Design the piece that holds a voice sounder behind the side skirt of a transfer cart and covers the opening in front of it.

Datum is the sounder's axis, seen from outside. The skirt panel is 3 mm steel. Its arched opening is 110 wide, from 43 below the axis to 47 above, with a round top of 55 radius. The sounder weighs 0.3 kg, has a mouth 88 across, and sits on a 4 mm foot with holes for M4 screws at ±65 and ±40. It must come off from inside without touching the panel's outer face. Behind the panel there is room for 140 to either side, 75 up and 150 down.

Sound must get out, and fingers must stay out. Expect splashes and knocks. One per cart, 30 a year.

A flat plate behind the panel does both jobs. At 150 x 130 it laps the arch by 18 mm or more all round, which leaves room to weld it to the panel's back.

It is laser-cut from S235, 5 mm thick. The sounder's four M4 threads can then be cut straight into it, and an M4 x 8 screw through the 4 mm foot stops 1 mm short of the panel.

Sound passes through 37 holes of 6 mm, too small for a finger. They lie on rings of 12, 24 and 36 mm radius round a central hole. The pattern is 78 mm across, inside both the mouth and the arch, and at least 6 mm of metal stays between holes. The corners are rounded to 5 mm, and the plate is tumbled before it is welded on and powder-coated with the panel.

The model, in FreeCAD:

```python
"""Grille."""

import math
import FreeCAD as App
import Part
from FreeCAD import Vector

GRILLE_SIZE = (150, 130, 5)
GRILLE_HOLE = 6
GRILLE_PITCH = 12
SOUNDER_SCREW = (65, 40)


def polar(r, degrees):
    return r * math.cos(math.radians(degrees)), r * math.sin(math.radians(degrees))


def circle_of(count, d, start=0):
    return [polar(d / 2, start + 360 * k / count) for k in range(count)]


def corners(x, y, about=(0, 0)):
    return [(about[0] + a * x, about[1] + b * y) for a in (-1, 1) for b in (-1, 1)]


def holes(shape, d, places):
    box = shape.BoundBox
    return shape.cut([Part.makeCylinder(d / 2, box.ZLength + 2, Vector(x, y, box.ZMin - 1)) for x, y in places])


def rounded_block(length, width, r, z0, z1):
    block = Part.makeBox(length, width, z1 - z0, Vector(-length / 2, -width / 2, z0))
    uprights = [e for e in block.Edges if e.BoundBox.ZLength > (z1 - z0) / 2]
    return block.makeFillet(r, uprights)


part = rounded_block(*GRILLE_SIZE[:2], 5, 0, GRILLE_SIZE[2])
part = holes(part, GRILLE_HOLE, [(0, 0), *circle_of(6, 2 * GRILLE_PITCH), *circle_of(12, 4 * GRILLE_PITCH), *circle_of(18, 6 * GRILLE_PITCH)])
part = holes(part, 4, corners(*SOUNDER_SCREW))

result = part
Part.show(result)
```
